A ball robot has a folding leg on each side. This bracket holds the leg's pivot on the side plate; 4,000 a year.

Datum: the pivot axis, which runs fore and aft (z). x points away from the robot, y up.

- Side plate at x = -41, with M6 screws at y ±21, z ±19.5.
- The pivot is a fixed 20 mm steel tube with a 6 mm key toward the plate, between shoulders 58 mm apart.
- An 8 mm pin at x = -30 carries a swinging link and stops the leg. A second one at x = 21 holds a gas spring. Neither may creep.
- Link, spring and spacer are each 6 mm thick and lie side by side around z = 0; they swing by 35°.

When someone leans on the robot, the leg brings 62 N m about the pivot and 348 N upward. Rain and clay reach it.

Seen along the pivot, everything except the gaps for the link and spring is one outline. So I extrude that outline in 6063-T6, saw it to 58 mm and mill the gaps.

The outline has a foot 8 mm thick and 56 high, a 26 mm stem, a ring with 4.5 mm of wall round the tube, and a lug for the spring. Two slots, 19 mm wide, turn stem and lug into forks. They take three 6 mm parts with a little play, and hold each pin on both sides.

The leg's 62 N m and the 348 N acting 41 mm out make 76 N m at the plate, or about 900 N a screw. Each screw pulls 8 mm outside the stem, which bends the foot at 35 MPa, well under the yield. A broached keyway stops the tube from turning. M4 set screws from above hold the pins. Paint keeps off the wet, but not in the close bores.

The part in CadQuery (millimetres):

```python
"""Pivot block. Its origin is the leg's pivot, x points outward."""

import cadquery as cq

PLATE_X = 100
PIVOT_X = 141
STRUT_X = 21
CRANK = 30
LINK_GAP = 19
LINK_PIN = 8
PRONG_Y = 19.5
BLOCK_LUG = (28, 20)
BLOCK_FORKS = (-11, 13)
BLOCK_L, BLOCK_H, BLOCK_FOOT, BLOCK_STEM, BLOCK_BOLT = 58, 56, 8, 26, 21
TUBE_D = 20
TUBE_KEY = (6, 14)
KEYWAY_TOP = 12.8


def slab(x, y, z):
    """A box between the limits x, y and z."""
    return cq.Workplane("XY", origin=(x[0], y[0], z[0])).box(x[1] - x[0], y[1] - y[0], z[1] - z[0], centered=False)


def fork(x0, x1):
    return slab((x0, x1), (-BLOCK_H, BLOCK_H), (-LINK_GAP / 2, LINK_GAP / 2))


back = PLATE_X - PIVOT_X
half = BLOCK_L / 2

lug = (
    slab((0, BLOCK_LUG[0]), (-BLOCK_LUG[1] / 2, BLOCK_LUG[1] / 2), (-half, half))
    .edges("|Z and >X")
    .fillet(4)
)

block = (
    slab((back, back + BLOCK_FOOT), (-BLOCK_H / 2, BLOCK_H / 2), (-half, half))
    .union(slab((back, 0), (-BLOCK_STEM / 2, BLOCK_STEM / 2), (-half, half)))
    .edges("|Z")
    .filter(lambda e: abs(e.Center().x - back - BLOCK_FOOT) < 0.1)
    .fillet(2)
    .union(cq.Workplane("XY").circle(TUBE_D / 2 + 4.5).extrude(half, both=True))
    .union(lug)  # it carries the gas spring
)

block = (
    block.faces(">Z")
    .workplane(origin=(0, 0, 0))
    .hole(TUBE_D)
    .cut(slab((-KEYWAY_TOP, 0), (-TUBE_KEY[0] / 2, TUBE_KEY[0] / 2), (-BLOCK_L, BLOCK_L)))
    .faces(">Z")
    .workplane(origin=(0, 0, 0))
    .pushPoints([(-CRANK, 0), (STRUT_X, 0)])
    .hole(LINK_PIN)
    .faces("<X")
    .workplane(origin=(0, 0, 0))
    .rarray(2 * BLOCK_BOLT, 2 * PRONG_Y, 2, 2)
    .hole(2 * 3.3, BLOCK_FOOT + 1)
    .cut(fork(back, BLOCK_FORKS[0]))
    .cut(fork(BLOCK_FORKS[1], 2 * STRUT_X))
)

# a set screw on each pin
screws = (
    cq.Workplane("XZ")
    .pushPoints([(-CRANK, PRONG_Y), (STRUT_X, PRONG_Y)])
    .circle(4 / 2)
    .extrude(-BLOCK_H)
)

result = block.cut(screws)
```
